Three cross beams carry the battery, the circuit board and the cable clips inside a small robot. One design should serve all three places, so 30 are made a year.

Requirements, from the beam's middle (x along the robot, y across):
- The side walls stand 300 mm apart. A bracket at each wall supports the beam from below, with two M4 threads at x = ±6.5, 9.5 mm from the wall.
- M4 fixings are needed for a tie bar at (0, ±6.5), the battery tray at (−6, ±40), the board at (6, ±29.5) and (6, ±70), and cable clips at (0, ±114).
- The middle beam holds the tray and the board at once.
- Load: up to 25 N from the battery, bumps included.
- It is lowered in between the walls after they are joined.

A plain flat bar does this job. Stock 6061-T6 of 25.4 × 6.35 mm needs only sawing, drilling and tapping in a jig.

Even with all 25 N at mid-span, the moment is 25 × 281 / 4 = 1.76 N m. Less one 4 mm hole, the section modulus is 21.4 × 6.35² / 6 = 144 mm³, so the stress is 12 MPa. The thickness also gives each tapped hole nine turns of thread, without nuts underneath.

The bar is 299 mm long, which leaves 0.5 mm at each wall for lowering it in. The four end holes are 4.5 mm clearance holes, because their threads are in the brackets. All the others are tapped through.

Every beam gets the full pattern. Some threads stay empty, but any beam fits any place, and one jig drills them all.

CAD program (CadQuery, mm):

```python
"""Beam."""

import cadquery as cq

SIDES = (1, -1)  # left, right
CLEAR = {3: 3.4, 4: 4.5, 5: 5.5, 6: 6.6, 10: 10.5}
FRAME_INSIDE = 300
WALL_Y = FRAME_INSIDE / 2
BEAM_W, BEAM_T, BEAM_L = 25.4, 6.35, 299
BEAM_SCREW_X, BEAM_SCREW_IN = 6.5, 9.5
BEAM_ROW = 6  # tapped holes lie this far to each side of a beam's middle
CLIP_SCREW_Y = 114
STRAP_Y = 40
BOARD_SCREW_YS = (29.5, 70)
BEAM_END_HOLES = [(a * BEAM_SCREW_X, s * (WALL_Y - BEAM_SCREW_IN)) for s in SIDES for a in SIDES]
BEAM_THREADS = [(x, s * y) for x, y in ((0, BEAM_SCREW_X), (-BEAM_ROW, STRAP_Y), *[(BEAM_ROW, y) for y in BOARD_SCREW_YS], (0, CLIP_SCREW_Y)) for s in SIDES]

beam = (
    cq.Workplane("XY")
    .box(BEAM_W, BEAM_L, BEAM_T, centered=(True, True, False))
    .translate((0, 0, -BEAM_T))
    .faces(">Z")
    .workplane(origin=(0, 0, 0))
    .pushPoints(BEAM_END_HOLES)
    .hole(CLEAR[4])
    .faces(">Z")
    .workplane(origin=(0, 0, 0))
    .pushPoints(BEAM_THREADS)
    .hole(4)
)

result = beam
```
